We need the upper vacuum housing of a turbopump that hangs from its inlet. Heights are from the joint with the base.

Base: a 133.9 mm spigot, 8 high, with a 131 x 2 O-ring; four M8 screws from below on a 147 circle reach 14 mm up. Inside, a vent ring of 133.9 reaches 42.5. Above it stand rings of 113.9, topped at 108 by a spider rim with a 109 x 2 O-ring, which you must squeeze to 1.5 to clamp the stack. The spider's arms, 101.8 across, rise to 121.

Inlet: ISO-K100 with its face at 129 (130 outside, 12 thick, 102 opening, claw groove 115 to 125, 2 deep). A 0.3 mm screen with tabs 103.2 across snaps in at 123. A G1/8 vent screw, head 20, O-ring 9 x 2, enters at 45° and height 45.

Loads: atmosphere outside, and 7 kg at 5 g, or 340 N. If the rotor, about 0.00077 kg m² at 60,000 rpm, seizes or bursts, the housing must carry its torque to the inlet and keep the pieces in. Bake: 100 °C. 2,000 a year.

Vacuum tightness and true bores decide this part. I turn it from thick 6061 tube, with the bores in one chucking, so the stack and the base spigot share an axis. The flats and holes are milled afterwards.

The bore steps from 134 to 114 mm, then to the 102 mm inlet. That last step, at 109.5, is the shoulder that squeezes the O-ring to 1.5 mm. The neck is 121 mm outside with a 3.5 mm wall, which thins to 1.56 mm beside that shoulder, where the outside tapers toward the flange. Atmosphere puts 0.1 x 58.6 / 1.56 = 3.8 MPa into it there, and the hanging load, pulling straight, adds less than 1 MPa.

A seizing rotor loads it far more. Its 0.00077 x 6,283 = 4.8 N m s, if stopped in 2 ms, twists the neck with 2,400 N m. At the thin spot that is 2,400,000 / (2 x 3.14 x 57.8² x 1.56) = 73 MPa of shear, about half of the 150 MPa at which 6061-T6 yields in shear at 100 °C. The 2 ms is my assumption, and the sum doesn't show that the wall holds the pieces of a burst rotor. A crash test at full speed, behind a shield, must show both before the pump is sold.

The barrel is 160 mm with flats at 145. Its corners keep a 13 mm wall, enough for M8 holes tapped 17 mm deep. A 1 mm chamfer at the mouth leads the base's O-ring in. The screen gets a 103.6 mm groove, 0.5 mm wide. The vent seat is a flat with a 14 mm recess, 1.5 mm deep, so its O-ring is squeezed by a quarter.

The model, in FreeCAD:

```python
"""Envelope."""

import math
import FreeCAD as App
import Part
from FreeCAD import Vector

BARREL, FLATS, EDGE, BREAK = 160, 145, 0.6, 0.3
GLAND_DEEP = 1.5
TOP, FLARE_TOP, NECK_TOP, SHOULDER, BARREL_TOP, CONE = 129, 112.5, 104, 70, 52, 30
NECK, NECK_FILLET = 121, 1.5
FLANGE, FLANGE_T, INLET = 130, 12, 102  # ISO-K100
CLAW_IN, CLAW_OUT, CLAW_DEEP, RIM_GROOVE = 115, 125, 2, 3  # ISO-K100
BARREL_BORE, NECK_BORE = 134, 114
SCREEN_Z, SCREEN_GROOVE, SCREEN_SLOT = 123, 103.6, 0.5
BOLT_CIRCLE = 147
BOLT_TAP = 17
VENT_ANGLE = 45
VENT_Z = 45
SEAL_FACE = 79.3
GAS_THREAD = 9.73
GAS_SEAT = 14
GAP = 1
INLET_ROW = dict(high=10, root=50, angle=40, count=17)
UPPER_ROW = dict(high=5, root=56, angle=32, count=27)
LOWER_ROW = dict(high=3, root=66, angle=25, count=35)
UPPER_STATOR = dict(high=5.5, root=56, angle=38, count=32)
LOWER_STATOR = dict(high=3, root=66, angle=32, count=48)
LOWER = 4  # compression stages
STAGES = LOWER * [(LOWER_STATOR, LOWER_ROW)] + [(UPPER_STATOR, UPPER_ROW), (UPPER_STATOR, INLET_ROW)]
STACK_Z = [44 + sum(s["high"] + r["high"] + 2 * GAP for s, r in STAGES[:n]) for n in range(len(STAGES) + 1)]
SPIDER_T = 2
STACK_STOP = STACK_Z[-1] + SPIDER_T + GLAND_DEEP  # a face O-ring here clamps the stack and seals the gap behind it


def polar(r, angle):
    return r * math.cos(math.radians(angle)), r * math.sin(math.radians(angle))


VENT = Vector(*polar(SEAL_FACE, VENT_ANGLE), VENT_Z)


def section(*corners):
    """Half section of a turned piece from its corners: (diameter, height) or (diameter, height, chamfer)."""
    points = [Vector(c[0] / 2, 0, c[1]) for c in corners]
    outline = []
    for before, p, after, corner in zip(points[-1:] + points, points, points[1:] + points[:1], corners):
        outline += [p + (q - p).normalize() * corner[2] for q in (before, after)] if corner[2:] else [p]
    return Part.Face(Part.makePolygon(outline + outline[:1]))


def envelope_section():
    cone_top = BARREL - 2 * (SHOULDER - BARREL_TOP) * math.tan(math.radians(CONE))
    back = TOP - FLANGE_T
    return section(
        (BARREL_BORE, 0, 1), (BARREL, 0), (BARREL, BARREL_TOP), (cone_top, SHOULDER), (NECK, SHOULDER),
        (NECK, NECK_TOP), (CLAW_IN, FLARE_TOP), (CLAW_IN, back + CLAW_DEEP), (CLAW_OUT, back + CLAW_DEEP),
        (CLAW_OUT, back, BREAK), (FLANGE, back, BREAK), (FLANGE, TOP, 0.5), (INLET, TOP, 0.3),
        (INLET, SCREEN_Z + SCREEN_SLOT), (SCREEN_GROOVE, SCREEN_Z + SCREEN_SLOT), (SCREEN_GROOVE, SCREEN_Z),
        (INLET, SCREEN_Z), (INLET, STACK_STOP), (NECK_BORE, STACK_STOP), (NECK_BORE, 62), (BARREL_BORE, BARREL_TOP))


envelope = envelope_section().revolve(Vector(0, 0, 0), Vector(0, 0, 1), 360)
neck_root = [e for e in envelope.Edges
             if abs(e.CenterOfMass.z - SHOULDER) < 0.01 and abs(e.Length - math.pi * NECK) < 0.01]
envelope = envelope.makeFillet(NECK_FILLET, neck_root)

# flats on the four sides, and a narrow one for the vent
envelope = envelope.common(Part.makeBox(FLATS, FLATS, 2 * TOP, Vector(-FLATS / 2, -FLATS / 2, -TOP / 2)))
outside = Part.makeBox(BARREL, BARREL, 2 * TOP, Vector(SEAL_FACE, -BARREL / 2, -TOP / 2))
envelope = envelope.cut(outside.rotated(Vector(0, 0, 0), Vector(0, 0, 1), VENT_ANGLE))
underside = min(envelope.Faces, key=lambda f: f.CenterOfMass.z)
envelope = envelope.makeChamfer(EDGE, underside.OuterWire.Edges)

# groove around the flange's rim
groove_z = TOP - FLANGE_T / 2
envelope = envelope.cut(Part.makeTorus(FLANGE / 2, RIM_GROOVE / 2, Vector(0, 0, groove_z)))
groove_edges = [e for e in envelope.Edges
                if abs(abs(e.CenterOfMass.z - groove_z) - RIM_GROOVE / 2) < 0.01]
envelope = envelope.makeChamfer(BREAK, groove_edges)

# bolt holes from below
for angle in (45, 135, 225, 315):
    envelope = envelope.cut(Part.makeCylinder(4, BOLT_TAP, Vector(*polar(BOLT_CIRCLE / 2, angle), 0)))

# vent port with its seal seat
inward = Vector(*polar(-1, VENT_ANGLE), 0)
envelope = envelope.cut(Part.makeCylinder(GAS_SEAT / 2, GLAND_DEEP + 1, VENT - inward, inward))
envelope = envelope.cut(Part.makeCylinder(GAS_THREAD / 2, 16, VENT, inward))

result = envelope
Part.show(result)
```
